Two pins beside a disk drive's main plug let the factory and repair shops talk to its controller; a small socket with 2.5 mm pitch pushes onto them from the front. Each pin's axis lies 5.8 mm above the drive's bottom face, in an open plastic bay whose back wall runs from 6.2 to 8.2 mm behind the drive's front face, and the pin must not stand out past that face. Its other end is soldered to the board's upper face, 2.3 mm above the bottom face, with at least 1.5 mm of flat length within 12.5 mm of the front, while the metal base comes down to 5.5 mm above the bottom face from about 9.8 mm back. Signals only, 4,000,000 a year.

A socket can grip a square pin on any side, so the section is 0.5 x 0.5 mm. Brass C260 is stamped from 0.5 mm strip and gold-plated. The tip is tapered to find the socket and lies 0.9 mm behind the front face, out of harm's way. That leaves 5.3 mm of free pin in the bay, and the back wall holds 2 mm of it.

The pin's middle has to drop 3.25 mm to the board in very little length. Two right-angle bends do it between 8.3 and 9.8 mm, with the upright part passing in front of the base's step. Bent by only 35°, the step would run to 13.4 mm, beyond the space for the solder.

The inner bend radius of 0.5 mm equals the thickness, which soft brass takes without cracking. A flat tail of 2.2 mm remains, ending at 12 mm.

The model, in FreeCAD:

```python
"""Service pin, drawn upside down: +z points to the drive's bottom face, and y = 0 is the drive's front face.
BOARD_Z and the pin's height of 20 are counted from the drive's top, which lies 25.8 from the bottom face."""

import math

import FreeCAD as App
import Part
from FreeCAD import Vector

BOARD_Z = 23.5
SERVICE_PIN = (0.9, 0.5, 0.5, 20, 0.5)
JOG_Y, TAIL_Y = 8.3, 12

tip, width, t, z, radius = SERVICE_PIN

# A contact's step up to the board: its height, and the radius of its two bends
rise = BOARD_Z - t / 2 - z
bend = radius + t / 2


def contact_line(d):
    """The middle line of a contact in (y, z), with the blade at z = 0, moved by d towards the board."""
    riser_y = JOG_Y + bend - d
    tail_y = JOG_Y + 2 * bend
    c = math.sqrt(0.5)

    start = Vector(-0.5, 0, d)
    bend1_start = Vector(-0.5, JOG_Y, d)
    bend1_mid = Vector(-0.5, JOG_Y + c * (bend - d), bend - c * (bend - d))
    bend1_end = Vector(-0.5, riser_y, bend)
    bend2_start = Vector(-0.5, riser_y, rise - bend)
    bend2_mid = Vector(-0.5, tail_y - c * (bend + d), rise - bend + c * (bend + d))
    bend2_end = Vector(-0.5, tail_y, rise + d)
    end = Vector(-0.5, tail_y + 4, rise + d)

    edges = [
        Part.LineSegment(start, bend1_start).toShape(),
        Part.Arc(bend1_start, bend1_mid, bend1_end).toShape(),
        Part.LineSegment(bend1_end, bend2_start).toShape(),
        Part.Arc(bend2_start, bend2_mid, bend2_end).toShape(),
        Part.LineSegment(bend2_end, end).toShape(),
    ]
    return edges, start, end


lower, lower_start, lower_end = contact_line(-t / 2)
upper, upper_start, upper_end = contact_line(t / 2)
tail_edge = Part.LineSegment(lower_end, upper_end).toShape()
front_edge = Part.LineSegment(upper_start, lower_start).toShape()
side = Part.Wire(lower + [tail_edge] + upper[::-1] + [front_edge])
strip = Part.Face(side).extrude(Vector(1, 0, 0))

blade = width / 2
half = [(blade - 0.12, tip), (blade, tip + 0.3), (blade, TAIL_Y)]
outline = half + [(-x, y) for x, y in half[::-1]]

points = [Vector(x, y, -1) for x, y in outline]
contact_outline = Part.Face(Part.makePolygon(points + points[:1])).extrude(Vector(0, 0, 6))

result = strip.common(contact_outline)
Part.show(result)
```
